This table tilts a stepper's wafer by ±0.5° about y. Origin: wafer axis at tilt height; sizes in mm.
- Gimbal ring round it: bore 146, outside 186, z ±8. Two flexure pivots, 7.94 thick, enter the table 12 deep along y.
- Piezo tip (radius 83, 45°) and spring (radius 83, 190°) push up at z 12.
- Chuck servo: 80 across, 36 high, base at z 0, three M4 threads on a 64 circle. A 4 mm tube enters centrally, a 4 mm cable at (18, -12).
- Two mirrors, 280 x 25 x 25, on z 24, outer faces at x -170.5 and y 140.
- Sensor on z 24: M6 stud at (-88, -100).
- Three 4 mm lift pins pass at radius 55: 60°, 180°, 300°.
- Screws below, heads 7 across, at (0, -105) and (±50, 100), are driven from above.

It carries 3.5 kg at 16 m/s². 120 a year.

The mirrors report where the wafer is, so mirrors and servo share one stiff piece. It is milled from 6061-T6 plate on both sides and anodised.

A hub, 145 mm across with two flats 140 mm apart, hangs inside the gimbal ring with 0.5 mm of play. The servo stands in an 81 mm pocket in it, on a 9 mm floor. On top of the table it would lift the wafer 24 mm further from the tilt axis, and tilting would shift the wafer more.

Round the hub lies a 12 mm plate, 305.5 x 280 mm, that reaches the mirrors' outer faces. It clears the ring by 4 mm, while a tilt of 0.5° takes only 93 × 0.0087 = 0.8 mm at the ring's edge.

The pivots sit in reamed 8 mm seats, 14.5 mm deep. Six 10 mm holes give the lift pins 3 mm all round and let the screws below through. The servo's screw heads are sunk in the floor.

CAD program (FreeCAD, mm):

```python
"""Wafer table."""

import FreeCAD as App
import Part
from FreeCAD import Vector
from math import cos, radians, sin

CLEAR = {4: 4.5, 6: 6.6, 8: 9, 12: 13.5}
HEAD = {4: 7, 6: 10, 8: 13, 12: 18}
CENTRE = [(0, 0)]


def ring(diameter, count, start=0):
    turns = [radians(start + 360 * k / count) for k in range(count)]
    return [(diameter / 2 * cos(a), diameter / 2 * sin(a)) for a in turns]


SERVO_EYE = (18, -12)
LIFTERS = [(0, -105), (-50, 100), (50, 100)]
GIMBAL = 186
GIMBAL_BORE = 146
GIMBAL_HEIGHT = 16
GIMBAL_GAP = 0.5
FLEXURE_HALF = 12
FLEXURE_SEAT = 8
TABLE, TABLE_Z, BAR_MIRROR = 270, (12, 24), (280, 25, 25)
TABLE_X = (TABLE / 2 - BAR_MIRROR[0] - BAR_MIRROR[1] - GIMBAL_GAP, TABLE / 2)
PIN_CIRCLE = 110
LIFT_PINS = ring(PIN_CIRCLE, 3, 60)
SERVO = 80
CASE_BOLTS = ring(64, 3)
UNDER_HEAD = 4.5
STAGE_MARK_AT = (-88, -100)
TUBE_PORT = 4


def block(x, y, z):
    (x0, x1), (y0, y1), (z0, z1) = x, y, z
    return Part.makeBox(x1 - x0, y1 - y0, z1 - z0, Vector(x0, y0, z0))


def pad(x, y, z, radius):
    plate = block(x, y, z)
    corners = [
        e for e in plate.Edges
        if e.BoundBox.XLength < 0.01 and e.BoundBox.YLength < 0.01
    ]
    return plate.makeFillet(radius, corners)


def boss(diameter, along, at=CENTRE):
    start, end = along
    return [Part.makeCylinder(diameter / 2, end - start, Vector(x, y, start)) for x, y in at]


def counterbore(screw, through, head, at):
    return boss(CLEAR[screw], through, at) + boss(HEAD[screw] + 1, head, at)


under = -GIMBAL_HEIGHT / 2 - 1

hub = boss(GIMBAL_BORE - 2 * GIMBAL_GAP, (under, TABLE_Z[0]))[0]
hub = hub.cut([
    block((x - 3, x + 3), (-GIMBAL / 2, GIMBAL / 2), (under, TABLE_Z[0]))
    for x in (-GIMBAL_BORE / 2, GIMBAL_BORE / 2)
])
table = pad(TABLE_X, (-BAR_MIRROR[0] / 2, BAR_MIRROR[0] / 2), TABLE_Z, 5)
piece = hub.fuse(table).removeSplitter()

piece = piece.cut(boss(SERVO + 1, (0, TABLE_Z[1])))

holes = boss(TUBE_PORT, (under, 0))  # vacuum to the chuck, by the hollow shaft
holes += boss(9, (under, 0), [SERVO_EYE])
holes += counterbore(4, (under, 0), (under, -UNDER_HEAD), CASE_BOLTS)
holes += boss(10, (under, TABLE_Z[1]), LIFT_PINS + LIFTERS)
holes += boss(6, TABLE_Z, [STAGE_MARK_AT])
for start, end in ((-GIMBAL / 2, FLEXURE_HALF + 3 - GIMBAL_BORE / 2), (GIMBAL_BORE / 2 - FLEXURE_HALF - 3, GIMBAL / 2)):
    holes.append(Part.makeCylinder(FLEXURE_SEAT / 2, end - start, Vector(0, start, 0), Vector(0, 1, 0)))

result = piece.cut(holes).removeSplitter()
Part.show(result)
```
